Users fix and release a centrifuge rotor with this nut, turned by an 8 mm hexagon key from above, on an M10 × 1.5 stud that points up from the drive. Take as datum the top of a 15 × 21 × 1 mm shim ring in a 22 mm well, through which the nut clamps the rotor with about 3 kN: the stud ends 6 mm below it, the drive cone begins 32 mm below it, and a cover plate spans 13 to 19 mm above it; rotor and plate both have 15.5 mm holes. The nut must stay captive under the plate, rise 9 mm with a second such ring on top, then push the rotor off its cone; it is wiped with ethanol, and 3,000 are made a year.

To be captive yet free to turn, the nut is a 14.8 mm shank with a collar of 21 mm. The shank has 0.35 mm of room a side in both holes. The collar cannot pass them and works in both directions: down on the lower ring to clamp, up through the other against the plate. Between datum and plate there are 13 mm; less 9 for travel and 1 for the ring, the collar gets 3 mm.

Stainless 303 turns and taps cleanly and bears ethanol. The shank reaches 19 mm below the datum, so 13 mm of stud engages when clamped and 4 mm is left after the 9 mm rise, for the push. The thread is 14 mm deep in a 20 mm drilled hole, which gives the tap room.

The top stands 7 mm above the plate. Its socket is broached 8 mm deep over a pilot hole 11 mm deep, so chips have somewhere to go.

The model, in OpenSCAD:

```openscad
// Rotor nut. z = 0 is the mid-height of the rotor's 40 mm arms (ARM_H), 7 mm below
// the top of the lower shim ring; TOP is the underside of the cover plate.

$fn = 96;

ARM_H = 40;
TOP = ARM_H / 2;
NUT_D = 14.8;
NUT_TOP = 33;
KEY = 8;
KEY_DEPTH = 8;
KEY_PILOT = 11;
// for an M10 drive stud
STUD = 10;
STUD_PITCH = 1.5;
NUT_END = -12;
NUT_THREAD = 14;
NUT_DRILLED = 20;
NUT_TURNS = 6;
COLLAR_D = 21;
COLLAR_H = 3;
SHIM_T = 1;
COLLAR_Z = TOP - NUT_TURNS * STUD_PITCH - SHIM_T - COLLAR_H;
CHAMFER = 0.6;
eps = 0.01;

// A blind hole down from z = 0, with the point of its drill.
module drilled(d, depth, point = 140) {
    rotate_extrude()
        polygon([
            [0, eps],
            [d / 2, eps],
            [d / 2, -depth],
            [0, -depth - d / 2 / tan(point / 2)]
        ]);
}

// A cylinder up from z = 0, chamfered at both ends.
module chamfered_rod(d, h, c) {
    rotate_extrude()
        polygon([
            [0, 0],
            [d / 2 - c, 0],
            [d / 2, c],
            [d / 2, h - c],
            [d / 2 - c, h],
            [0, h]
        ]);
}

module nut() {
    difference() {
        union() {
            translate([0, 0, NUT_END])
                chamfered_rod(NUT_D, NUT_TOP - NUT_END, CHAMFER);
            translate([0, 0, COLLAR_Z])
                cylinder(d = COLLAR_D, h = COLLAR_H);
        }

        translate([0, 0, NUT_END - eps])
            cylinder(d = STUD, h = NUT_THREAD + eps);
        translate([0, 0, NUT_END])
            rotate([180, 0, 0])
                drilled(STUD - STUD_PITCH, NUT_DRILLED);

        translate([0, 0, NUT_TOP])
            drilled(KEY + 0.1, KEY_PILOT);
        // socket for an 8 mm key, ISO 2936
        translate([0, 0, NUT_TOP - KEY_DEPTH])
            cylinder(r = (KEY + 0.05) / 2 / cos(30), h = KEY_DEPTH + eps, $fn = 6);
    }
}

nut();
```
